Design the left armrest of a folding garden chair, 20,000 a year. Datum: the pivot axis where it meets the armrest's inner face; measure forward and outward.

It turns on a 10 mm axle that ends 25.7 mm out. A bolt head, 14.5 mm across and 2 mm high, is tightened on that end and should not stand proud.

Underneath, a steel fork on a strut holds it up, with the fork's pivot 276 mm forward. The fork's plate is 2.5 mm thick and takes four 3.5 × 20 mm wood screws, at 248 and 290 mm forward and at 27 and 39.5 mm outward.

People lean on it to stand up: 400 N down anywhere, including the front tip, which should come about 380 mm ahead of the pivot. Hands and bare forearms rest on it in all weathers.

At the rear the axle sets the width: 25.7 mm plus a 2.3 mm recess for the bolt head makes 28 mm. Further forward a forearm wants more, and the outer screws need wood round them, so the armrest grows to 49 mm. The outer edge does this in an S-curve between 55 and 120 mm ahead of the pivot; the inner edge stays straight.

Thickness is 22 mm. The screws enter 17.5 mm and their pilots are 18.5 mm deep, which leaves 3.5 mm under the top face. A 400 N load at the tip overhangs the fork by 103 mm: 41 N·m, or about 10 MPa.

It is routed from acacia board, 398 mm long. Edges along the arm are rounded to 3 mm, the front corners to 10 mm, and the tail to 8 mm above and below. The axle hole is 10.2 mm, so the wood turns on the steel.

The model, in CadQuery:

```python
"""Left armrest."""

import cadquery as cq

FRAME_T = 21  # posts and rear legs
DISC_H = 1.15
SHIM = (21, 10.2, 0.5)  # washer between disc spring and wood: outside, bore, thickness
SINK_D, SINK_DEPTH = 15.5, 2.3  # seat of a bolt's head
AXLE_HOLE = 10.2
PILOT = 2.5
ARM_PILOT_DEPTH = 18.5
POST_OUT = 201
PIVOT_GAP = 2 * (SHIM[2] + DISC_H)
LEG_IN = POST_OUT + PIVOT_GAP
LEG_OUT = LEG_IN + FRAME_T
ARM_REACH, ARM_TAIL = 379, 19  # before and behind the pivot
ARM_T = 22
ARM_W, ARM_NECK_W, ARM_NOSE_R = 49, 28, 10  # in plan
ARM_IN = POST_OUT + PIVOT_GAP
NECK_FROM, NECK_TO = 120, 55  # the armrest narrows between these distances from the pivot
ARM_TAIL_R, ARM_EASE = 8, 3
STRUT_T = 18
STRUT_Y = LEG_OUT + PIVOT_GAP + STRUT_T / 2
BRACKET_AT = 269
BASE_HOLES = [(x, y) for x in (-21, 21) for y in (-6.25, 6.25)]
ARM_PILOTS = [(x - BRACKET_AT, y + STRUT_Y - ARM_IN) for x, y in BASE_HOLES]


def waisted_outline(front, rear, inside, wide, narrow):
    """A board with one straight edge; the other runs in an S-curve from the point wide to the point narrow."""
    middle = ((wide[0] + narrow[0]) / 2, (wide[1] + narrow[1]) / 2)
    return (
        cq.Workplane("XY")
        .moveTo(front, inside)
        .lineTo(front, wide[1])
        .lineTo(*wide)
        .tangentArcPoint(middle, relative=False)
        .tangentArcPoint(narrow, relative=False)
        .lineTo(rear, narrow[1])
        .lineTo(rear, inside)
        .close()
    )


def make_right_armrest():
    """The origin is on the pivot, in the inner edge."""
    outline = waisted_outline(-ARM_REACH, ARM_TAIL, 0, (-NECK_FROM, ARM_W), (-NECK_TO, ARM_NECK_W))
    arm = outline.extrude(ARM_T / 2, both=True)
    arm = arm.edges("|Z").edges("<X").fillet(ARM_NOSE_R)
    arm = arm.faces("|Z").edges("not >X").fillet(ARM_EASE)

    # the tail is rounded above and below
    profile = (
        cq.Workplane("XZ")
        .center(ARM_TAIL - ARM_REACH, 0)
        .rect(2 * ARM_REACH, ARM_T)
        .extrude(-ARM_W)
        .edges("|Y")
        .fillet(ARM_TAIL_R)
    )
    arm = arm.intersect(profile)

    arm = (
        arm.copyWorkplane(cq.Workplane("ZX", origin=(0, ARM_NECK_W, 0)))
        .pushPoints([(0, 0)])
        .cboreHole(AXLE_HOLE, SINK_D, SINK_DEPTH)
    )
    pilots = (
        cq.Workplane("XY", origin=(0, 0, -ARM_T / 2))
        .pushPoints(ARM_PILOTS)
        .circle(PILOT / 2)
        .extrude(ARM_PILOT_DEPTH)
    )
    return arm.cut(pilots)


result = make_right_armrest().mirror("XZ")
```
